A boom sticks out from an upright slide plate and carries a swivelling bin gripper. One of these stiffeners stands on each side of it.

Datum: slide plate's front face (x); top of the lower roller bracket (z).

- Slide plate: z = 0 to 635.
- Upper roller bracket: 20 thick, on z = 635, reaching to x = 155.
- Above that bracket the carriage's upper channel and rack, z = 660 to 750, reach forward to x = 25. The slide plate travels along them with all that it carries.
- Boom: tube 160 wide, 80 high, 10 wall, outside corners rounded to 20, z = 440 to 520. The stiffeners lie against its sides.
- Swivel housing's rear wall at x = 595.
- A motor shelf, 12 kg, rests at z = 783 and ends at x = 475.
- Bending 12 kN m at x = 0, 9 kN m at x = 310; twist 6.4 kN m. Both come and go with every bin.
- 40 a year.

Repeated bending at the boom's root asks for depth and for seams that end gently. The cheek is laser-cut from 8 mm S355. At the slide plate it uses the full 635 of height; its lower edge then climbs to 65 below the boom by x = 310. From there the tube alone, with a section modulus of about 98,000 mm³, carries 9 kN m at 92 N/mm². The closed tube also takes the twist.

A plate that stopped there would end its seam where the boom bends most. So a strip 40 high, z = 460 to 500, runs on along the boom to the housing wall. The inside corners where the strip begins have a radius of 60. The strip is no higher because the tube's side is flat only there: the edges of a strip of 60 would stand 2.7 off the rounded corners, too wide a gap under seams that are loaded with every bin.

Above, the plate rises in an arc of 250 to carry the motor shelf. A slot open to the rear takes the upper bracket; ahead of x = 155 the plate is unbroken. The slot is 21.5 high, z = 635 to 656.5, because a rolled plate of 20 may come up to about 1 thicker and wouldn't go into a slot of 20. The play is all above the bracket, whose underside lies on the slot's lower edge.

The part in CadQuery (millimetres):

```python
"""Cheek. The brief's datum lies at x = 1745, z = 1445 here; y = 0 is the middle of the plate's thickness."""

import cadquery as cq

PLATE = 20


def pair(size, about=0):
    return (about - size, about + size)


HEAD_X = 2710
SLIDE_X = 1725
BRACKET_Z = (1425, 2080)
BRACKET_X = (1660, 1900)
SHELF_Z, SHELF_END, CHEEK_T = 2228, 2220, 8
BOOM = (160, 80, 10)
BOOM_Z = 1885
THROAT_X, CHEEK_TAIL = 2055, pair(20, BOOM_Z + BOOM[1] / 2)  # the cheeks run on along the flat of the boom's side to the housing, so that no seam ends where it bends most
THROAT_R = 60  # in the cheeks' inside corners at the boom's root
BRACKET_PLAY = 1.5  # over the upper bracket, whose rolled plate may come up to about 1 thicker
CASE_X = (-370, 145)


def make_cheek():
    back, low, slot = SLIDE_X + PLATE, BRACKET_Z[0] + PLATE, BRACKET_Z[1]
    throat, lip, end = (THROAT_X, BOOM_Z + BOOM[1] + 20), (SHELF_END, SHELF_Z - 12), HEAD_X + CASE_X[0]
    tail = [
        (THROAT_X, CHEEK_TAIL[0] - 30),
        (THROAT_X + 60, CHEEK_TAIL[0]),
        (end, CHEEK_TAIL[0]),
        (end, CHEEK_TAIL[1]),
        (THROAT_X + 60, CHEEK_TAIL[1]),
    ]
    outline = [
        lip,
        (SHELF_END, SHELF_Z),
        (1790, SHELF_Z),
        (1790, slot + PLATE + BRACKET_PLAY),
        (BRACKET_X[1], slot + PLATE + BRACKET_PLAY),
        (BRACKET_X[1], slot),
        (back, slot),
        (back, low),
        (1800, low),
        (THROAT_X, 1820),
        *tail,
        throat,
    ]
    # the four corners at the boom's root
    root = cq.selectors.BoxSelector(
        (THROAT_X - 5, -CHEEK_T, tail[0][1] - 5),
        (THROAT_X + 65, CHEEK_T, throat[1] + 5),
    )
    return (
        cq.Workplane("XZ")
        .polyline(outline)
        .radiusArc(lip, 250)
        .close()
        .extrude(CHEEK_T / 2, both=True)
        .edges("|Y")
        .edges(root)
        .fillet(THROAT_R)
    )


result = make_cheek()
```
